Four identical pivots join the links of a hand-pumped lift, and each needs a pin; that is 80 pins a year. Take the pin's middle as datum. A fixed sleeve with a 20 mm H7 bore covers 35 mm each way and has an M8 thread in its side, at the middle, for locking the pin. Outside it, a 20 mm bronze bush in the link runs on the pin from 35.5 to 60.5 mm at each end. Each bush presses with up to 5 kN, and the links swing 55 degrees. Nothing may walk off the pin, but the links must stay free. Keep everything within 80 mm of the middle. The pin has to come out in the field after years of wet and brake dust.

5 kN acts 13 mm outside the sleeve, so the pin sees 65 N m. On a 20 mm pin that is 84 MPa, which is safe in 42CrMo4; the steel also gives the bushes a harder surface than plain steel.

The pin is turned to 19.92 mm, held to h7, and its shoulders stand 61 mm from the middle, half a millimetre past the bushes. Beyond them an M10 stud, 16 mm long, takes a large washer and a locknut. The nut tightens against the shoulder and not on the link.

At the middle a neck, 17 mm across and 12 wide, takes the set screw. Any burr it raises lies below the journal, so the pin still draws out. Even with the full 65 N m there, the neck sees 135 MPa.

CAD program (OpenSCAD, mm):

```openscad
// Pivot pin.

$fn = 96;

PIN_PLAY = 0.08;  // taken off a made pin, whose journal is then held to h7
LEAD = 0.5;  // lead-in chamfer
END_PLAY = 0.5;  // on each side of a piece that runs between two faces
PIN_D = 20;
SLEEVE_L = 70;
PIN_NECK_D = 17;
PIN_NECK_L = 12;
STUD_M = 10;
STUD_L = 16;
STUD_LAND = 1;
STUD_RELIEF_D = 7.8;
STUD_RELIEF_L = 2;
LINK_BUSH = [PIN_D, 23, 25, 30, 1.5];  // ISO 3547 flanged, self-lubricating: bore, seat, length, flange across, flange thick
BOSS_L = LINK_BUSH[2] - LINK_BUSH[4];
BOSS_IN = SLEEVE_L / 2 + END_PLAY + LINK_BUSH[4];
BOSS_OUT = BOSS_IN + BOSS_L;
PIN_HALF = BOSS_OUT + END_PLAY;

r = (PIN_D - PIN_PLAY) / 2;
stud = STUD_M / 2;
end = PIN_HALF + STUD_L;

module ring_section(bore, outside, z0, z1) {
    translate([bore / 2, z0])
        square([(outside - bore) / 2, z1 - z0]);
}

// Section of one end of the pin, as (radius, z), from the middle out
module end_section() {
    difference() {
        polygon([
            [0, 0], [r, 0], [r, PIN_HALF - LEAD], [r - LEAD, PIN_HALF],
            [stud, PIN_HALF], [stud, end - 1], [stud - 1, end], [0, end]
        ]);
        ring_section(STUD_RELIEF_D, PIN_D, PIN_HALF + STUD_LAND, PIN_HALF + STUD_LAND + STUD_RELIEF_L);
    }
}

module pin() {
    rotate_extrude()
        difference() {
            union() {
                end_section();
                mirror([0, 1]) end_section();
            }
            // takes the set screw
            ring_section(PIN_NECK_D, PIN_D, -PIN_NECK_L / 2, PIN_NECK_L / 2);
        }
}

pin();
```
